- Carries the right-hand paddle of a gripper along a beam.
- Datum: middle of the grip screw; x rearward, y outward, z up, in mm. Positions are for a closed gripper.
- Rods: 6 mm, at x 0, z 27.5 and −17.5. Bushes: 8 across, 6 long.
- Travel: 107.5 outward, between a rib ending at y 9 and an end plate at y 148.
- Screw nut: 10.2 barrel, flange outward, M3 holes 16 apart.
- Front wall: x −18 to −16, with a window from y 14 to 128.5, z −19 to 23.
- Paddle: bolts on at x −28.5 and −41.5, z 1, with its seat at y 21.
- An open-position switch at x 10, z 14 to 20, is tripped at the end of travel. A flat cable is clipped on behind, with its middle at x 15.5, and again on the inner face, with its middle at z −8.5; from there it passes through the window to the paddle.
- Load: 32 N of squeeze at x −68, and 12 N of weight.
- 400 a year.

The squeeze acts 68 mm ahead of the rods and twists the slider, so bush spacing matters most. Rib, end plate and travel leave 31.5 mm, and the bosses use 30 of it. The bush centres are then 24 mm apart. At a friction of 0.1, the drive must push with 1.57 times the squeeze.

The slider is milled from 6061 aluminium, with all its bores in one set-up, since rods and nut must stay parallel. The plate between the bosses is 10 mm thick, as long as the nut's barrel.

A tongue, 14 mm high and 6 mm thick, passes through the window to the paddle. At its root 32 N x 56.5 mm makes 1.8 N m, or 22 MPa. The tongue also meets the window's end as the outer stop. A shoulder on the plate trips the switch, and a ledge at the back holds the cable's first clip clear of the lower rod. The second clip is screwed to the plate's inner face, and leads the cable out under the tongue.

The model, in build123d:

```python
"""Right slider."""

from collections import namedtuple
from math import radians, sin, tan
from build123d import *

UNC_4_40 = 2.85
TONGUE_Y, TONGUE_Z, TONGUE_X = (15, 21), (-6, 8), -46
ROD_Z = (27.5, -17.5)
BUSH = (6, 8, 6)
SLIDER_T, SLIDER_HALF, SLIDER_BOSS_Y = 10, 11.5, (9.5, 39.5)
LEDGE_X, LEDGE_Z = 17.5, -6                               # the slider's ledge for the loom
OPEN_LUG_Z = (9, 14)
PADDLE_Y = (7, 26.5)
TONGUE_HOLES = [(-28.5, 1), (-41.5, 1)]
TOP_CLIP = (11, 58)                                       # the first is the x of the screw for the clip under the ledge; the second isn't used here
SLIDER_CLIP = (-8.7, -13)
NUT_FLANGE, NUT_BARREL, NUT_HOLE_R = (22, 3.5), 10.2, 8
PITCH = {2: 0.4, 2.5: 0.45, UNC_4_40: 0.635, 3: 0.5, 4: 0.7, 6: 1}
X, Y, Z = Vector(1, 0, 0), Vector(0, 1, 0), Vector(0, 0, 1)
BOTH = (-1, 1)


def spot(point, way, across=None):
    """A place on a face; its z points out of the work."""
    return Plane(origin=point, z_dir=way, x_dir=across).location


def outline(*corners):
    """A face from corners (x, y) or (x, y, radius)."""
    points, ends = [Vector(*c[:2]) for c in corners], []
    for i, c in enumerate(corners):
        p, r = points[i], c[2] if len(c) > 2 else 0
        a, b = (points[i - 1] - p).normalized(), (points[(i + 1) % len(points)] - p).normalized()
        half = radians(a.get_angle(b)) / 2
        ends.append((p + a * (r / tan(half)), p + (a + b).normalized() * (r / sin(half) - r), p + b * (r / tan(half))) if r else (p,))
    edges = []
    for this, after in zip(ends, ends[1:] + ends[:1]):
        if len(this) == 3:
            edges.append(Edge.make_three_point_arc(*this))
        if (after[0] - this[-1]).length > 1e-6:
            edges.append(Edge.make_line(this[-1], after[0]))
    face = Face(Wire(edges))
    return face if face.normal_at().Z > 0 else -face


def disc(x, y, d):
    return Face(Wire.make_circle(d / 2, Plane((x, y, 0))))


def pad(axis, faces, start, end, mode=Mode.ADD):
    """Extrudes faces along "x" (drawn in y, z), "y" (in x, z), "z" (in x, y) or a plane's normal."""
    plane = {"x": Plane.YZ, "y": Plane.XZ, "z": Plane.XY}[axis] if isinstance(axis, str) else axis
    low, high = sorted((-start, -end) if isinstance(axis, str) and axis == "y" else (start, end))
    faces = [f for shape in (faces if isinstance(faces, list) else [faces]) for f in shape.faces()]
    extrude([f.moved(plane.offset(low).location) for f in faces], high - low, dir=plane.z_dir, mode=mode)


Drilled = namedtuple("Drilled", "at way kind d depth through mouth")
HOLE_TABLE = []                  # every machined hole of the pieces built so far


def drill(spots, d, depth, kind="drill", through=True, mouth=0):
    """Machined holes of kind drill, tap, ream or seat (flat-bottomed); mouth is the diameter of a 90 degree countersink."""
    core = d - PITCH[d] if kind == "tap" else d
    wall = [(mouth / 2, 0), (d / 2, (d - mouth) / 2)] if mouth else [(d / 2, 0)]
    wall.append((d / 2, -depth))
    floor = depth
    if not through and kind != "seat":
        floor = depth + (2 * PITCH[d] if kind == "tap" else 0)
        wall += [(core / 2, -depth), (core / 2, -floor)] if kind == "tap" else []
        floor += 0.3 * core
    tool = Solid.revolve(outline((0, 0), *wall, (0, -floor)).moved(Plane.XZ.location), 360, Axis.Z)
    add([tool.moved(s) for s in spots], mode=Mode.SUBTRACT)
    HOLE_TABLE.extend(Drilled(s.position, s.z_axis.direction, kind, d, depth, through, mouth) for s in spots)


def tap(spots, size, depth, through=False):
    drill(spots, size, depth, "tap", through)


def deeper(spots, by):
    return [s * Pos(0, 0, -by) for s in spots]


def on(frame, spots):
    return [frame * s for s in spots]


def upright(points, z=0):
    return [Pos(x, y, z) for x, y in points]


GRIP_NUTS = [spot((0, s * (TONGUE_Y[0] + SLIDER_T), 0), s * Y, X + Z) for s in BOTH]
NUT_SCREWS = upright([(s * NUT_HOLE_R, 0) for s in BOTH], NUT_FLANGE[1])
SLIDER_CLIPS = [spot((SLIDER_CLIP[0], s * TONGUE_Y[0], SLIDER_CLIP[1]), -s * Y, Z) for s in BOTH]
LEDGE_CLIPS = [spot((TOP_CLIP[0], s * (TONGUE_Y[0] + SLIDER_T / 2), LEDGE_Z), -Z, X) for s in BOTH]
TONGUE_SCREWS = {s: [spot((x, s * PADDLE_Y[1], z), s * Y) for x, z in TONGUE_HOLES] for s in BOTH}
side = 1

(top, bottom), inner, boss = ROD_Z, side * TONGUE_Y[0], 6
with BuildPart() as part:
    # at the back, a ledge with the loom's clip under it, and a shoulder that works the open switch
    ledge = [(boss + 1.5, bottom - boss, 4), (boss - 1.5, LEDGE_Z, 3.2), (LEDGE_X, LEDGE_Z), (LEDGE_X, LEDGE_Z + 3, 1), (SLIDER_HALF, 4, 5)]
    shoulder = [(SLIDER_HALF, OPEN_LUG_Z[1] + 6, 2), (boss, 24, 3.2), (boss, top + boss, boss)]
    front = [*[(-x, z, r) for x, z, r in shoulder[::-1]], (-SLIDER_HALF, bottom - boss, 4)]
    pad("y", outline(*ledge, *shoulder, *front), inner, inner + side * SLIDER_T)
    low, high = TONGUE_Z
    pad("y", outline((TONGUE_X, low, 1), (-SLIDER_HALF, low, 3.2), (-SLIDER_HALF, low - 4), (0, low - 4), (0, high + 4), (-SLIDER_HALF, high + 4),
                     (-SLIDER_HALF, high, 3.2), (TONGUE_X, high, 1)), inner, side * TONGUE_Y[1])
    near, far = SLIDER_BOSS_Y
    pad("y", [disc(0, z, 2 * boss) for z in ROD_Z], side * near, side * far)
    drill([spot((0, side * far, z), side * Y) for z in ROD_Z], BUSH[1], far - near, "ream", mouth=BUSH[1] + 0.6)
    nut = GRIP_NUTS[side > 0]
    drill([nut], NUT_BARREL + 0.1, SLIDER_T, mouth=NUT_BARREL + 0.7)
    tap(on(nut, deeper(NUT_SCREWS, NUT_FLANGE[1])), 3, SLIDER_T, True)
    tap(deeper(TONGUE_SCREWS[side], PADDLE_Y[1] - TONGUE_Y[1]), 3, TONGUE_Y[1] - TONGUE_Y[0], True)
    tap([SLIDER_CLIPS[side > 0], LEDGE_CLIPS[side > 0]], 2.5, 5)

result = part.part
```
